This is the housing over a mower's 550 mm blade. It also carries engine and generator. Datum: blade axis, y rearward, heights from the top face, in mm.

- Lift arms leave 526.8 mm of width.
- A guard ring, radius 287 to 290, surrounds the blade at the sides and back. Its lower edge is at -100, and it is 50 high where it passes the housing's sides. There a 3 mm lid on each side closes it on top.
- Engine: 70 mm spigot on the axis, three M8 on a 203 mm circle; 14 kg, 3,350 rpm.
- Generator: 40 mm spigot at y 227, M8 at x ±72, 24 either side; slides 14 forward and 10 back to tension its belt.
- Belt tray below: four 6 mm press-in studs at x ±70, y -35 and 155.
- Front flaps: 8 mm rod at y -363, height -20.
- Rear curtain: M6 at x ±75 and ±225, height -24.
- Welded on top: two ribs across, 4 mm thick, 36 high and 500 long, at y -125 and 100; four 8 mm lugs for the lift arms, flush with the sides, their pins at y -20 and 270.
- Stones, wet grass; 600 a year.

The blade's circle is wider than the room between the arms, so the housing can't simply enclose it. I make it 525.6 mm wide and cut a window, about 252 x 50 mm, in each side for the guard ring to bulge through.

One 3 mm S235 sheet, laser-cut and folded, gives the top, two sides 100 mm deep, a rear flange for the curtain and a front lip turned down at 40 degrees. The folds also stiffen the edges of a top that carries a running engine. They do little for its middle: the two ribs, before and behind the engine, are there to keep the top's first resonance above the engine's 56 turns a second. At 600 a year a pressed shell would need tools that folding avoids.

The engine sits in a 70.5 mm hole with three 9 mm bolt holes. The generator's spigot and bolts get slots that allow its 24 mm of travel. The flap rod passes through 8.5 mm holes in both sides. The housing is welded up with its ring, the ring's two lids, the ribs and the lugs, then powder coated. The lids must not be left out: without them each bulge has a gap 24 mm wide through which the blade can throw stones upward.

CAD program (CadQuery, mm):

```python
"""Deck. The blade's axis is at y = -20 and the top face at z = 200; the ground is z = 0."""

from math import acos, cos, degrees, radians, sin, sqrt
import cadquery as cq

SIDES = (-1, 1)  # right, left
PLAY, SIDE_PLAY = 0.2, 0.6  # between cut or turned pieces, and between welded and coated ones
PLATE = 4
FRAME_X = 306
FRAME_IN = FRAME_X - PLATE
RAIL_W = 30
RAIL_IN = FRAME_IN - RAIL_W
CRANK_T = 6
BUSH_FLANGE = 1
CRANK_X = RAIL_IN - SIDE_PLAY - BUSH_FLANGE - CRANK_T
DECK_T, DECK_TOP, DECK_BOTTOM, DECK_FRONT, DECK_REAR = 3, 200, 100, -397, 285
DECK_HALF = CRANK_X - BUSH_FLANGE - SIDE_PLAY
ENGINE_Y = -20
ENGINE_PCD = 203
ENGINE_BOLTS = [(ENGINE_PCD / 2 * cos(radians(a)), ENGINE_PCD / 2 * sin(radians(a))) for a in (30, 150, 270)]
GENERATOR_Y = 207
GENERATOR_SLIDE = (-14, 10)
GENERATOR_BOLTS = [(x, y) for x in (-72, 72) for y in (-24, 24)]
CUT_W = 550
RING_R = CUT_W / 2 + 12
RING_LOW = 50
RING_START = degrees(acos((DECK_HALF - DECK_T) / RING_R))
COVER_STUDS = [(s * 70, y) for s in SIDES for y in (-55, 135)]
FLAP_ROD = (-383, 180)
CURTAIN_SCREWS = (-225, -75, 75, 225)
CURTAIN_Z = 176

t = DECK_T
half, rear = DECK_HALF - 2 * t, DECK_REAR - 2 * t
bend_z = DECK_TOP - 2 * t  # height of the bends' axes


def lip(r, length):
    """A point (y, z) of the front lip, at r from the bend's axis and length from the end of the bend."""
    turn = radians(40)
    return (
        DECK_FRONT - r * sin(turn) - length * cos(turn),
        bend_z + r * cos(turn) - length * sin(turn),
    )


# top and side walls
channel = (
    cq.Workplane("XY", origin=(0, DECK_FRONT, DECK_BOTTOM))
    .box(2 * DECK_HALF, rear - DECK_FRONT, DECK_TOP - DECK_BOTTOM, centered=(True, False, False))
    .edges("|Y and >Z")
    .fillet(2 * t)
    .faces("<Z or <Y or >Y")
    .shell(-t)
)

# top with the rear flange and the front lip
strip = (
    cq.Workplane("YZ")
    .moveTo(DECK_FRONT, DECK_TOP)
    .lineTo(rear, DECK_TOP)
    .tangentArcPoint((DECK_REAR, bend_z), relative=False)
    .lineTo(DECK_REAR, bend_z - 32)
    .lineTo(DECK_REAR - t, bend_z - 32)
    .lineTo(DECK_REAR - t, bend_z)
    .tangentArcPoint((rear, DECK_TOP - t), relative=False)
    .lineTo(DECK_FRONT, DECK_TOP - t)
    .tangentArcPoint(lip(t, 0), relative=False)
    .lineTo(*lip(t, 24))
    .lineTo(*lip(2 * t, 24))
    .lineTo(*lip(2 * t, 0))
    .tangentArcPoint((DECK_FRONT, DECK_TOP), relative=False)
    .close()
    .extrude(half - 1, both=True)
    .faces("<Y")
    .edges("not |X")
    .fillet(4)
)

deck = channel.union(strip)

window = [ENGINE_Y - (RING_R + t) * sin(radians(RING_START)), ENGINE_Y + sqrt((RING_R + t) ** 2 - (DECK_HALF - t) ** 2)]
deck = (
    deck.copyWorkplane(cq.Workplane("YZ", origin=(DECK_HALF, 0, 0)))
    .pushPoints([FLAP_ROD])
    .hole(8.5)
    .pushPoints([((window[0] + window[1]) / 2, DECK_BOTTOM)])
    .rect(window[1] - window[0] + 2 * PLAY, 2 * RING_LOW)
    .cutBlind(-2 * DECK_HALF)  # filled by the blade ring
)

deck = (
    deck.copyWorkplane(cq.Workplane("XZ", origin=(0, DECK_REAR, 0)))
    .pushPoints([(x, CURTAIN_Z) for x in CURTAIN_SCREWS])
    .circle(6.6 / 2)
    .cutBlind(t)
)

slide = GENERATOR_SLIDE[1] - GENERATOR_SLIDE[0]
slide_y = GENERATOR_Y + sum(GENERATOR_SLIDE) / 2
deck = (
    deck.copyWorkplane(cq.Workplane("XY", origin=(0, 0, DECK_TOP)))
    .pushPoints([(0, ENGINE_Y)])
    .hole(70.5)
    .pushPoints(COVER_STUDS)
    .hole(6)
    .pushPoints([(x, ENGINE_Y + y) for x, y in ENGINE_BOLTS])
    .hole(9)
    .pushPoints([(0, slide_y)])
    .slot2D(slide + 40.5, 40.5, 90)
    .cutBlind(-t)  # the generator slides back to tension its belt
    .pushPoints([(x, slide_y + y) for x, y in GENERATOR_BOLTS])
    .slot2D(slide + 9, 9, 90)
    .cutBlind(-t)
)

result = deck
```
